- Joins a front switch pole, the pole behind it and one of three bus bars, inside an SF6 tank.
- Datum: midway between the two poles, on the bus risers' top face.
- Pole terminals: M10 bolts at -190 and +190 mm. The smallest terminal face is 27 mm across.
- Up to three bus bars cross at right angles, at -110, 0 and +110 mm, their tops 57 mm below the datum. Each strap connects to one of them, through a 32 mm riser with an M12 bolt. Which one depends on the phase.
- Any other bar it crosses is at another phase's voltage, on a 15.5 kV system.
- Current: 600 A continuous, 32 kA peak in a fault. The next strap is 272 mm away, parallel.
- Need: six per switchgear, 1,200 a year.

With one bus hole each, the middle phase would need a different strap from the outer two. Here a single shape has a 13 mm hole at every bus position, and the fitter uses the one that belongs to the phase. The pattern is symmetrical, so the strap can't be fitted the wrong way round.

It is cut by laser from 6 mm copper, 40 mm wide and 420 mm long, with round ends. The full section carries 600 / 240 = 2.5 A/mm². Beside an unused hole this rises to 3.7 A/mm², but only over a few millimetres, and the copper on each side takes up the heat.

The strap is flat, which keeps the full 57 mm of gas above the bars it crosses. In a fault, neighbouring straps repel with 2×10⁻⁷ × 32,000² / 0.272 = 753 N/m. That force acts across the 40 mm width, and over the longest span of 300 mm gives about 5.3 MPa.

The joint faces are bare copper, without silver. They must be brushed clean just before bolting; the bolts' pressure and the dry SF6, which keeps air from the copper, then hold their contact resistance low.

The model, in CadQuery:

```python
"""Cross strap. Joins a front pole to the one behind it; it has a hole over each bus bar."""

import cadquery as cq

POLE_Y = -190
BAR_W = 40
BAR_T = 6
BUS_Y = (110, 0, -110)


def copper_bar(holes, t=BAR_T, d=13):
    """Round-ended, along x."""
    return (
        cq.Workplane("XY")
        .center((max(holes) + min(holes)) / 2, 0)
        .slot2D(max(holes) - min(holes) + BAR_W, BAR_W)
        .extrude(t)
        .faces(">Z")
        .workplane(origin=(0, 0, 0))
        .pushPoints([(x, 0) for x in holes])
        .hole(d)
    )


result = (
    copper_bar([POLE_Y, -POLE_Y], d=11)
    .pushPoints([(y, 0) for y in BUS_Y])
    .hole(13)
)
```
